Shaft for a 4 kW servo motor, 3,000 rpm. z counts rearward from the flange face.
- z −50 to −4: reducer's gear, on a 32 h6 seat, key 10 × 8 × 32 centred at −28, clamped by three M5 on a 13 circle.
- Near 0: oil seal, 38.
- 11 to 29: bearing 40, circlip 1.75 in front.
- 34 to 95: rotor core and end plates, bore 45, pressed on from behind.
- 97 to 117: brake hub, bore 30, key 8 × 7 × 18, circlip 1.5 behind.
- 150 to 165: bearing 25.
- 168.5 to 172.5: lip seal, 20.
- 174.5 to 180.5: encoder hub, bore 14, M4 screw, 2 mm dowel at radius 4.9, in line with both keys.

Loads: 57.3 N m at the gear, 59 N m at the brake, 780 N across at z −28, 340 N rearward. The encoder must run true. 4,000 a year.

Everything behind the front bearing slides on from the rear, so the diameters fall in steps from a 50 mm collar: 45, 30, 25, 20, 14. The collar, z 29 to 34, stops both bearing and rotor core.

C45 is ample. Under the drive keyway about 27 mm is left, and 57.3 N m gives 15 MPa. Under the brake's keyway 26 mm is left, and 59 N m gives 17 MPa.

The shaft is turned from both ends. Seven diameters, from the gear's seat to the encoder's, are then ground between the same centres, so the encoder runs true to the bearings. Reliefs 2 wide and 0.3 deep let the wheel run out at the shoulders. The oil seal's track is hardened against wear. The core's seat is left out of the grinding: it is knurled, 0.04 over its bore.

The M5 threads are 12 deep, turned so that the keyway lies between two of them.

The part in CadQuery (millimetres):

```python
"""Shaft."""

import math
import cadquery as cq

HUB_SLIP = 0.04
FINE_SLIP = 0.01
PRESS = 0.04
BEARING_FIT = 0.01  # k5 journals
PITCH = {2.5: 0.45, 3: 0.5, 4: 0.7, 5: 0.8, 6: 1, 8: 1.25, 10: 1.5}
DRILL_POINT = 140
SEAL_D = 38
FRONT_BEARING, FRONT_BEARING_AT = (40, 80, 18), 11  # 6208
REAR_BEARING, REAR_BEARING_AT = (25, 52, 15), 150  # 6205
FRONT_CLIP = dict(t=1.75, lug=6, b=4.4, hole=2.5, wide=5, groove=37.5, gap=5.6)  # DIN 471 40
HUB_CLIP = dict(t=1.5, lug=5, b=3.5, hole=2, wide=4, groove=28.6, gap=4.2)  # DIN 471 30
CLIP_PLAY = 0.1
STACK_AT = 37
SHAFT_D, SHAFT_OUT, SHOULDER_AT = 32, 50, -4
END_M, END_PCD, END_SINK, CENTRE_SINK = 5, 13, 6, 4  # three screws clamp the reducer's input gear
END_THREAD = 12
DRIVE_KEY = dict(b=10, h=8, l=32, deep=5)
DRIVE_KEY_AT = -28
JOURNAL_AT, COLLAR_D, CORE_BORE, BRAKE_SEAT_D, TAIL_D, TAIL_END, TAIL_THREAD = 5.5, 50, 45, 30, 14, 180.5, 9.2
DUST_SEAL, TRACK_END = (20, 26, 4), 174  # the lip seal between the rear bearing and the encoder
RELIEF_W, RELIEF_DEEP = 2, 0.3  # run-out for the grinding wheel
BALANCE_T = 3
HUB_AT = 97
HUB_L = 20
HUB_KEY = dict(b=8, h=7, l=18, deep=4, hub=3.3)  # DIN 6885 A
PIN_D = 2
PIN_DRILLED = 4.7
HUB_PIN_R = 4.9


def polar(r, angle):
    return r * math.cos(math.radians(angle)), r * math.sin(math.radians(angle))


def lean(height, angle):
    return height * math.tan(math.radians(angle))


def turned(points):
    """A closed outline through (r, z), revolved about Z."""
    return cq.Workplane("XZ").polyline(points).close().revolve(360, (0, 0, 0), (0, 1, 0))


def drilled_depth(size, thread):
    return thread + 2 * PITCH[size]


def tapped_hole(size, thread):
    """A blind tapped hole from z = 0 down, with the tap drill's run-out and point."""
    r, deep = (size - PITCH[size]) / 2, drilled_depth(size, thread)
    return turned([(0, 0), (size / 2, 0), (size / 2, -thread), (r, -thread), (r, -deep), (0, -deep - lean(r, 90 - DRILL_POINT / 2))])


def pin_hole():
    """A blind hole for a dowel, reamed H7, from z = 0 down."""
    r = PIN_D / 2
    return turned([(0, 0), (r, 0), (r, -PIN_DRILLED), (0, -PIN_DRILLED - lean(r, 90 - DRILL_POINT / 2))])


def countersink(diameter, depth):
    """A cone from z = 0 down to its point."""
    return turned([(0, 0), (diameter / 2, 0), (0, -depth)])


RETAINER_AT = FRONT_BEARING_AT + FRONT_BEARING[2]
COLLAR_END, TAIL_AT = STACK_AT - BALANCE_T, REAR_BEARING_AT + REAR_BEARING[2] + 1
HUB_END, HUB_KEY_AT = HUB_AT + HUB_L, HUB_AT + HUB_L / 2
SHAFT_END_D, FRONT_JOURNAL, HUB_JOURNAL, REAR_JOURNAL = SHAFT_D - 0.01, FRONT_BEARING[0] + BEARING_FIT, BRAKE_SEAT_D - HUB_SLIP, REAR_BEARING[0] + BEARING_FIT
TAIL_JOURNAL = TAIL_D - FINE_SLIP


def shaft_profile(stock=0):
    """The turned outline as (r, z) from the drive end; stock is left on the seven faces that are ground."""
    end, seal, front, hub, rear, track, tail = (d / 2 + stock for d in (SHAFT_END_D, SEAL_D, FRONT_JOURNAL, HUB_JOURNAL, REAR_JOURNAL, DUST_SEAL[0], TAIL_JOURNAL))
    collar, core = COLLAR_D / 2, (CORE_BORE + PRESS) / 2
    return [
        (end - stock - 1, -SHAFT_OUT), (end, 1 + stock - SHAFT_OUT), (end, SHOULDER_AT), (seal - stock - 0.6, SHOULDER_AT), (seal, SHOULDER_AT + 2.7 * (0.6 + stock)), (seal, JOURNAL_AT),
        (front - stock - 0.4, JOURNAL_AT), (front, JOURNAL_AT + 2 * (0.4 + stock)), (front, RETAINER_AT), (collar - 0.5, RETAINER_AT), (collar, RETAINER_AT + 0.5), (collar, COLLAR_END),
        (core, COLLAR_END), (core, HUB_AT - 2), (core - 0.6, HUB_AT), (hub, HUB_AT), (hub, REAR_BEARING_AT - 0.5 - stock), (hub - stock - 0.5, REAR_BEARING_AT),
        (rear, REAR_BEARING_AT), (rear, TAIL_AT - 2 * (0.4 + stock)), (rear - stock - 0.4, TAIL_AT), (track, TAIL_AT), (track, TRACK_END - 2.7 * (0.6 + stock)),
        (track - stock - 0.6, TRACK_END), (tail, TRACK_END), (tail, TAIL_END - 0.3 - stock), (tail - stock - 0.3, TAIL_END)]


SHAFT_GROOVES = [
    (FRONT_CLIP["groove"], FRONT_BEARING_AT - FRONT_CLIP["t"] - CLIP_PLAY, FRONT_CLIP["t"] + CLIP_PLAY), (HUB_CLIP["groove"], HUB_END, HUB_CLIP["t"] + CLIP_PLAY),
    (SHAFT_D - 2 * RELIEF_DEEP, SHOULDER_AT - RELIEF_W, RELIEF_W), (FRONT_BEARING[0] - 2 * RELIEF_DEEP, RETAINER_AT - RELIEF_W, RELIEF_W),
    (BRAKE_SEAT_D - 2 * RELIEF_DEEP, HUB_AT, RELIEF_W), (REAR_BEARING[0] - 2 * RELIEF_DEEP, REAR_BEARING_AT, RELIEF_W),
    (DUST_SEAL[0] - 2 * RELIEF_DEEP, TAIL_AT, RELIEF_W), (TAIL_D - 2 * RELIEF_DEEP, TRACK_END, RELIEF_W)]
KEYWAYS = [(DRIVE_KEY, DRIVE_KEY_AT, SHAFT_D), (HUB_KEY, HUB_KEY_AT - 0.5, BRAKE_SEAT_D)]
TAIL_SINK = 5.5


def key_place(key, at, diameter):
    return cq.Plane(origin=(diameter / 2 - key["deep"], 0, at), xDir=(0, 0, 1), normal=(1, 0, 0))


def end_screw_places():
    """The keyway lies between two of them."""
    return [polar(END_PCD / 2, 60 + 120 * k) for k in range(3)]


shaft = turned([(0, -SHAFT_OUT), *shaft_profile(), (0, TAIL_END)])
for floor, at, width in SHAFT_GROOVES:
    shaft = shaft.cut(turned([(floor / 2, at), (COLLAR_D, at), (COLLAR_D, at + width), (floor / 2, at + width)]))
for key, at, diameter in KEYWAYS:
    shaft = shaft.cut(cq.Workplane(key_place(key, at, diameter)).slot2D(key["l"], key["b"]).extrude(key["h"]))

# centre holes of 60 degrees; the one in the tail is tapped, DIN 332 D
drive_centre = countersink(CENTRE_SINK, lean(CENTRE_SINK / 2, 60)).rotate((0, 0, 0), (1, 0, 0), 180)
tail_centre = countersink(TAIL_SINK, lean(TAIL_SINK / 2, 60)).union(tapped_hole(4, TAIL_THREAD))
shaft = (
    shaft.cut(drive_centre.translate((0, 0, -SHAFT_OUT)))
    .cut(tail_centre.translate((0, 0, TAIL_END)))
    .cut(pin_hole().translate((HUB_PIN_R, 0, TAIL_END)))
)

end_hole = tapped_hole(END_M, END_THREAD).union(countersink(END_SINK, END_SINK / 2)).rotate((0, 0, 0), (1, 0, 0), 180)
for x, y in end_screw_places():
    shaft = shaft.cut(end_hole.translate((x, y, -SHAFT_OUT)))

result = shaft
```
